A load-carrying back frame needs an upright, 600 a year, that leads the pack's tipping moment from a waist block to a shoulder bar. Heights z run from the back plate's lower edge and y runs forward from its rear face there. The upright lies on a 16 mm wide land of the nylon plate: y = 5 up to z = 120, then an S of two 940 mm arcs to y = −13 at z = 380, turning forward again above. Plate ribs cross between z = 429 and 477 and reach y = 1.2. A plate boss 8 mm across passes through at z = 497.

In front, the belt lies at y = 22.5 up to z = 180, the yoke at 7.5 from z = 292 to 452, and the bar at 6 from z = 460 to 503. M5 screws for the block stand at z = 9.5 and 65; M4 screws at 36, 115, 311, 418 and 486. The shoulder straps pull forward at z = 478 with 92 N in use and 290 N at rest. It gets wet, and weight counts.

The pull at the top makes this a cantilever, so the metal belongs at its front and rear faces. I mill an I-section from 7075, 16 mm wide, with a 1.2 mm web and flanges of 1.2 to 2 mm that thin toward the top as the moment falls. At z = 120 the section is 17.5 mm deep with a modulus of about 387 mm³. The 290 N pull gives 290 × 0.358 = 104 N·m there, or 268 MPa, and 85 MPa in use.

The pockets stop 5 mm short of each screw's centre, which leaves solid metal under the heads. Between z = 425 and 481 the rear is cut back to y = 1.5, an arch over the plate's ribs. The 4.5 to 6 mm left there is solid, and the moment is small so near the straps. The hole for the plate's boss is 9.2 mm, so the nylon can move without loading it. Both sides are open to the cutter, and anodising keeps off the wet.

The part in FreeCAD (millimetres):

```python
"""Stay."""

import FreeCAD as App
import Part
from FreeCAD import Vector
from math import atan2, copysign, cos, sqrt, tan

PLATE_S = 940
PLATE_STRAIGHT = 120
PLATE_SWAY = 130
STAY_X, STAY_W, STAY_LAND, STAY_WEB, STAY_BOSS, STAY_Z, STAY_FLANGES = 54, 16, 5, 1.2, 5, (3, 180, 292, 452, 503), (2, 2, 2, 1.5, 1.2)
STAY_ARCH = (425, 481, 1.5, 5.7)  # where the stay bridges the ribs: from, to, y of the roof, radius
BLOCK_SCREWS, BELT_SCREWS, YOKE_SCREWS, BAR_SCREWS, PLATE_SCREWS = ([(STAY_X, z) for z in row] for row in ((9.5, 65), (36, 115), (311, 418), (486,), (497,)))
PLATE_BOSS = dict(d=8, hole=9.2, gap=0.3, pilot=(3.4, 10))  # its hole in the stay, its gap under the shoulder bar, and the screw's pilot
CORNER = 3.3
SCREW_D = 4
YOKE_Y = 9
BAR_T = 3.04
BELT_Y = 24
STIFFENER = (1.5, 38, 24)


def outline(corners, inset=0.0):
    """A face through counterclockwise corners (y, z) or (y, z, radius), moved in by inset."""
    points = [Vector(0, c[0], c[1]) for c in corners]
    marks = []
    for k, (p, corner) in enumerate(zip(points, corners)):
        a, b = (p - points[k - 1]).normalize(), (points[(k + 1) % len(points)] - p).normalize()
        turn = atan2(a.cross(b).x, a.dot(b))
        inward = Vector(0, -a.z - b.z, a.y + b.y).normalize()
        p = p + inward * (inset / cos(turn / 2))
        r = max(corner[2] - copysign(1, turn) * inset, 0) if len(corner) > 2 and corner[2] and abs(turn) > 1e-6 else 0
        back = r * tan(abs(turn) / 2)
        marks.append((p - a * back, p + inward * copysign(r / cos(turn / 2) - r, turn), p + b * back))
    edges = []
    for (start, middle, end), following in zip(marks, marks[1:] + marks[:1]):
        if (end - start).Length > 1e-6:
            edges.append(Part.Arc(start, middle, end).toShape())
        if (following[0] - end).Length > 1e-6:
            edges.append(Part.LineSegment(end, following[0]).toShape())
    return Part.Face(Part.Wire(edges))


def box(u0, u1, v0, v1, r=0):
    return [(u0, v0, r), (u1, v0, r), (u1, v1, r), (u0, v1, r)]


def pad(face, start, end):
    """Extrudes a face in the YZ plane from x = start to x = end."""
    return face.translated(Vector(start, 0, 0)).extrude(Vector(end - start, 0, 0))


def holes(screws, d):
    """Cylinders along y through the stay's middle, at the heights of the screws."""
    return [Part.makeCylinder(d / 2, 60, Vector(0, -30, z), Vector(0, 1, 0)) for _, z in screws]


SWAY = PLATE_S - sqrt(PLATE_S**2 - PLATE_SWAY**2)


def plate_section(rear, front):
    """The band between two offsets of the plate's middle line, in (y, z)."""
    bend, apex = PLATE_STRAIGHT + PLATE_SWAY, PLATE_STRAIGHT + 2 * PLATE_SWAY
    edges, tops = [], []
    for d in (rear, front):
        foot, straight = Vector(0, d, -60), Vector(0, d, PLATE_STRAIGHT)
        middle = Vector(0, sqrt((PLATE_S + d) ** 2 - (PLATE_SWAY / 2) ** 2) - PLATE_S, PLATE_STRAIGHT + PLATE_SWAY / 2)
        turn = Vector(0, -SWAY + d * (1 - SWAY / PLATE_S), bend + d * PLATE_SWAY / PLATE_S)
        top = Vector(0, PLATE_S - 2 * SWAY - sqrt((PLATE_S - d) ** 2 - 220**2), apex + 220)
        edges.append(Part.LineSegment(foot, straight).toShape())
        edges.append(Part.Arc(straight, middle, turn).toShape())
        edges.append(Part.Arc(turn, Vector(0, d - 2 * SWAY, apex), top).toShape())
        tops.append(top)
    edges.append(Part.LineSegment(tops[0], tops[1]).toShape())
    edges.append(Part.LineSegment(Vector(0, rear, -60), Vector(0, front, -60)).toShape())
    return Part.Face(Part.Wire(Part.sortEdges(edges)[0]))


BELT_CREST, YOKE_CREST, BAR_CREST = BELT_Y - STIFFENER[0], YOKE_Y - STIFFENER[0], YOKE_Y - BAR_T


def make_stay():
    """An I-beam that leads the pack's tipping moment from the waist block to the shoulder bar."""
    (foot, knee, yoke, shoulder, top), (first, last, roof, radius) = STAY_Z, STAY_ARCH
    crest = [(-30, foot), (BELT_CREST, foot), (BELT_CREST, knee, 60), (YOKE_CREST, yoke, 60), (YOKE_CREST, shoulder, 6), (BAR_CREST, shoulder + 8, 6), (BAR_CREST, top, 1), (-30, top)]
    side = plate_section(STAY_LAND, 50).common(outline(crest)).Faces[0]
    screws = sorted(z for _, z in BLOCK_SCREWS + BELT_SCREWS + YOKE_SCREWS)
    stay = pad(side, -STAY_W / 2, STAY_W / 2)
    cuts = []
    for low, high, flange in zip(screws, screws[1:], STAY_FLANGES):
        inner = plate_section(STAY_LAND + flange, 50).common(outline(crest, flange))
        bay = inner.common(outline(box(-40, 40, low + STAY_BOSS, high - STAY_BOSS))).Faces[0]
        pocket = pad(bay, STAY_WEB / 2, STAY_WEB / 2 + STAY_W)
        corners = [e for e in pocket.Edges if e.BoundBox.XLength > 1 and abs(e.CenterOfMass.z - (low + high) / 2) > (high - low) / 2 - STAY_BOSS - 1e-3]
        pocket = pocket.makeFillet(CORNER, corners)
        cuts += [pocket, pocket.mirror(Vector(0, 0, 0), Vector(1, 0, 0))]
    cuts.append(pad(outline(box(-40, roof, first, last, radius)), -STAY_W, STAY_W))
    cuts += holes(BLOCK_SCREWS, 5.5)
    cuts += holes(BELT_SCREWS + YOKE_SCREWS + BAR_SCREWS, SCREW_D)
    cuts += holes(PLATE_SCREWS, PLATE_BOSS["hole"])
    for tool in cuts:
        stay = stay.cut(tool)
    return stay.removeSplitter()


result = make_stay()
Part.show(result)
```
